Design the nut that holds a pusher propeller on its motor and ends the aircraft in a clean shape.

- The motor has an M5 shaft. A 10 mm thick propeller hub sits on it against a 14 mm shoulder, and 6 mm of thread is left beyond the hub.
- The hub has no key. Friction alone must pass on 0.6 N m, at up to 10,000 rpm.
- With the motor stopped, the two blades fold back along this part. They keep 11 mm from the axis.
- It is tightened and undone in the field with something simple, without marring the outside.
- It must run true, since it turns with the propeller.
- The air leaves the body around it, so no blunt end.
- Number: 200 a year.

Running true and a pointed form both call for turning. The M5 thread is cut from the base first, and the outside is then turned to an ogive in a collet. Aluminium 6061 keeps the spinning mass small, and 6 mm of engaged thread is more than one diameter.

The base is 20 mm across, a broad face on the hub that still passes inside the folded blades. A clamp force of 2 kN gives about 0.15 × 2,000 N × 5 mm = 1.5 N m of friction at the shoulder, over twice the motor's torque. The plain thread has no lock of its own, and vibration or the braking of the motor could work it loose and throw the propeller. It is therefore set with a removable threadlocker, renewed each time the nut is undone and left to cure before the motor runs.

The nut is 24 mm long and ends in a 3 mm radius. Flats would spoil its form, so a 3 mm cross hole takes a tommy bar. It lies 15 mm from the base, beyond the bottom of the threaded hole, and does not cut into the thread.

The part in build123d (millimetres):

```python
"""Spinner."""

import math
from build123d import *

SPINNER_D, SPINNER_L, SPINNER_THREAD, SPINNER_BAR, BAR_HOLE = 20, 24, 7.5, 15, 3


def polar(r, angle):
    return r * math.cos(math.radians(angle)), r * math.sin(math.radians(angle))


SPINNER_DRILL = 10.5


def spinner_arcs():
    """The ogive and its round tip: (start, end, radius) from the base up."""
    tip, base = 3, SPINNER_D / 2
    rise = SPINNER_L - tip - 5
    big = (rise**2 + base**2 - tip**2) / (2 * (base - tip))
    angle = math.degrees(math.asin(rise / (big - tip)))
    meet = polar(tip, angle)[0], SPINNER_L - tip + polar(tip, angle)[1]
    return [((base, 5), meet, big), (meet, (0, SPINNER_L), tip)]


with BuildPart() as spinner:  # the propeller's nut, M5, set with removable threadlocker
    with BuildSketch(Plane.XZ):
        with BuildLine():
            Polyline((0, SPINNER_L), (0, SPINNER_DRILL + 1.3), (2.1, SPINNER_DRILL), (2.1, SPINNER_THREAD), (2.5, SPINNER_THREAD), (2.5, 0), (SPINNER_D / 2, 0), (SPINNER_D / 2, 5))
            for start, end, radius in spinner_arcs():
                RadiusArc(start, end, -radius)
        make_face()
    revolve(axis=Axis.Z)
    with Locations(Plane((0, 0, SPINNER_BAR), z_dir=(0, 1, 0))):
        Hole(BAR_HOLE / 2)  # for a tommy bar

result = spinner.part
```
